Four screw wells in the soft polyurethane foot pad of a pool cleaner need closing, so that grit stays out of the screw heads. Each well is 9.6 mm in bore and opens downward in the end of a boss, 6 mm above the pool floor. The boss stands free but for one of the pad's shoes beside it, whose end is hollowed round the well's axis to 13.2 mm across. The screw head begins 9 mm up the well. The closure has to stay in under water and vibration, must never touch the liner, and should come out when an owner prises at its edge through a notch 4.5 mm wide and 1.6 mm high. Expect chlorinated water and 120,000 pieces a year.

With no load but vibration, a press fit in the soft pad is enough, and a small HDPE moulding does it. The plug is 9.76 mm across at its root, so it grips the 9.6 mm well all round. Halfway up, a ring 0.12 mm high beds into the polyurethane and resists creeping out.

The plug is 5 mm long, which leaves 4 mm to the screw head. It is hollow with a 1.4 mm wall, so it gives a little on the way in and doesn't sink in moulding.

The head is 12.8 mm across and 1.4 mm thick. It clears the hollowed shoe by 0.2 mm, stays 4.6 mm off the floor and gives a blade an edge to lift. Two jaws in the mould form the plug up to the ring, so the ring isn't dragged out of a cavity.

The model, in CadQuery:

```python
"""Screw cap. z = 0 is the well's mouth, 6 mm above the pool floor; the plug points up, along +Z."""

from math import radians, tan
import cadquery as cq

DRAFT = 0.6
WELL_D = 9.6
CAP_H, CAP_WALL, CAP_GRIP, CAP_RING, CAP_HEAD_R = 5, 1.4, 0.16, 0.12, 6.4
K = tan(radians(DRAFT))


r, head = (WELL_D + CAP_GRIP) / 2, CAP_HEAD_R
ring = [(r - z * K + rise, z) for z, rise in ((CAP_H / 2 - 0.5, 0), (CAP_H / 2, CAP_RING), (CAP_H / 2 + 1.5, 0))]  # it beds into the soft pad

result = (
    cq.Workplane("XZ")
    .polyline([(0, -CAP_WALL), (head - 0.3, -CAP_WALL), (head, 0.3 - CAP_WALL), (head, 0), (r, 0), *ring, (r - 0.5, CAP_H),
               (r - CAP_WALL, CAP_H), (r - CAP_WALL - 0.1, 0), (0, 0)])
    .close()
    .revolve(360, (0, 0, 0), (0, 1, 0))
)
```
